Design the end piece that joins an actuator's tubular rod to the machine's 12 mm clevis pin and closes the rod against water and mud. The stainless rod is 30 mm across and ends in a socket of 26 mm bore, 16.5 mm deep, with a 2 mm wall that can be pressed inward by 1.5 mm; inside, the screw's tip comes within 17 mm of the rod's end at the retracted stop, and the pin's axis may stand at most 60 mm beyond that end. The joint and the eye carry 18 kN push and pull along the rod at -40 to +85 °C, and 20,000 pieces are needed a year.

A thread would cut into the socket's 2 mm wall, so I let the wall be crimped into a groove. The piece is turned from 303 stainless steel bar, which machines easily and stays bare outdoors.

The spigot is 25.95 mm across and 16 mm long, so it stays 1 mm short of the screw's tip. Its crimp groove is 1.5 mm deep with sloping sides, and the core of 22.95 mm sees 18,000 / 414 = 43 MPa. Farther in lies a 23 mm groove for an O-ring, which the socket squeezes from 2 to 1.5 mm. A push goes straight through the shoulder onto the rod's end.

The head is 30 mm across, like the rod, and 20 mm long. Its 12.2 mm hole lies 9.1 mm from the shoulder, which keeps the actuator short. Beyond the hole 4.8 mm of steel remains; a pull shears it on two planes 27 mm long, at about 70 MPa.

The model, in CadQuery:

```python
"""Front adapter."""

import cadquery as cq

ROD_D = 30
SPIGOT_D, SPIGOT_LENGTH = 26, 16
CRIMP = (-10.5, -8, -5, -2.5)
CRIMP_DEPTH = 1.5
PIN_HOLE, PIN_SINK = 12.2, 14.2
FRONT_D, FRONT_LENGTH, FRONT_HOLE = ROD_D, 20, 9.1


def turned(profile):
    """A profile of (diameter, z), revolved."""
    return (
        cq.Workplane("XZ")
        .polyline([(d / 2, z) for d, z in profile])
        .close()
        .revolve(360, (0, 0, 0), (0, 1, 0))
    )


def pin_hole(body, d, z):
    for side in (-1, 1):
        plane = cq.Plane(origin=(side * d / 2, 0, z), xDir=(0, 1, 0), normal=(side, 0, 0))
        body = (
            body.copyWorkplane(cq.Workplane(plane))
            .pushPoints([(0, 0)])
            .cskHole(PIN_HOLE, PIN_SINK, 90, depth=d)
        )
    return body


SEAL_GROOVE = 3


def crimp(d):
    return list(zip((d, d - 2 * CRIMP_DEPTH, d - 2 * CRIMP_DEPTH, d), CRIMP))


FRONT_PROFILE = [(SPIGOT_D - 1.05, -SPIGOT_LENGTH), (SPIGOT_D - 0.05, 0.5 - SPIGOT_LENGTH), *crimp(SPIGOT_D - 0.05), (SPIGOT_D - 0.05, 0),
                 (FRONT_D - 0.8, 0), (FRONT_D, 0.4), (FRONT_D, FRONT_LENGTH - 0.8), (FRONT_D - 1.6, FRONT_LENGTH)]
FRONT_GROOVE = (23, 1.5 - SPIGOT_LENGTH)  # for an O-ring

part = turned([(0, -SPIGOT_LENGTH), *FRONT_PROFILE, (0, FRONT_LENGTH)])
groove = (
    cq.Workplane("XY", origin=(0, 0, FRONT_GROOVE[1]))
    .circle(FRONT_D / 2)
    .circle(FRONT_GROOVE[0] / 2)
    .extrude(SEAL_GROOVE)
)
part = part.cut(groove)

result = pin_hole(part, FRONT_D, FRONT_HOLE)
```
